The knee of a wearable frame closes on a metal stop at every step, and the click annoys the wearer. This part quiets the landing inside the joint's fork.

Datum: the knee pin's axis; x rearward, y up, leg straight.

- The fork's slot is 16.8 mm wide. Its floor is at y = −15, and its front end, at x = −71, is rounded to 8.3 mm radii. A window through the fork breaks the floor from x = −62.7 to −49.
- The part stays with the fork.
- The moving limb's sloping face runs from (−45.3, 32) to (−32, 14) when the knee is straight. Below that, its front face drops straight to the floor at x = −32. As the knee bends, the lower end of that front face swings forward to x = −34.7.
- The metal stop carries the 12 N m that hold the knee straight. This part may touch only in the last degree.
- Oil, dust, 0 to 40 °C.
- 200 a year.

This piece should touch late and yield easily, because the metal stop does the carrying. Its upper rear corner is cut to the slope of the limb's face, but stands 0.4 mm proud of it. Square to its slope, that face closes with a lever about the pin of 37 mm at the cut's lower end and 52 mm at its top, so contact starts 0.4 / 37 rad, or 0.6 degrees, before the stop.

The block is NBR of 70 Shore A, which tolerates oil. It is 33 mm long, 47 high and 12 thick. In the 16.8 mm slot that leaves 2.4 mm a side for the rubber to bulge. It runs 5.7 mm into the slot's rounded end, where its square corners still clear the rounds by 0.1 mm, so they need no trimming. At the rear it is 3.5 mm clear of the limb's front face when the knee is straight, but only 0.8 mm when the lower end of that face swings past in a bend. It is therefore bonded with its rear face set by a gauge to 35.5 mm from the pin's axis, which also keeps the slope's 0.4 mm.

All its edges are straight and square to the sheet, so it is simply cut from 12 mm sheet and bonded to the fork's floor. The fork's window leaves 19 of its 33 mm to bond: 5.7 mm in front of the window and 13.5 mm behind it.

The part in CadQuery (millimetres):

```python
"""Knee bumper. 70 Shore A. It only hushes the last 0.6 degrees before the moving limb's toe lands on the fork.
The origin lies 23 ahead of the knee pin's axis, so x here is 23 more than from the pin."""

from math import hypot
import cadquery as cq

SLIDER_W = 44.5
KNEE_FLOOR = 15
KNEE_TOE, KNEE_BUTT, BUMPER_SQUEEZE = (-9, 6), (32, 14), 0.4  # the toe's sole stops the straight knee on the fork's floor

high, low = (-SLIDER_W / 2, KNEE_BUTT[0]), (KNEE_TOE[0], KNEE_BUTT[1])
run, drop = low[0] - high[0], high[1] - low[1]
front = KNEE_TOE[0] - 3.5
slope_x = high[0] + BUMPER_SQUEEZE * hypot(run, drop) / drop  # where the sloping face meets the top
slope_y = high[1] - (front - slope_x) * drop / run  # where it meets the front

bumper = (
    cq.Workplane("XY")
    .polyline([
        (-45.4, -KNEE_FLOOR),
        (front, -KNEE_FLOOR),
        (front, slope_y),
        (slope_x, KNEE_BUTT[0]),
        (-45.4, KNEE_BUTT[0]),
    ])
    .close()
    .extrude(6, both=True)
)

result = bumper
```
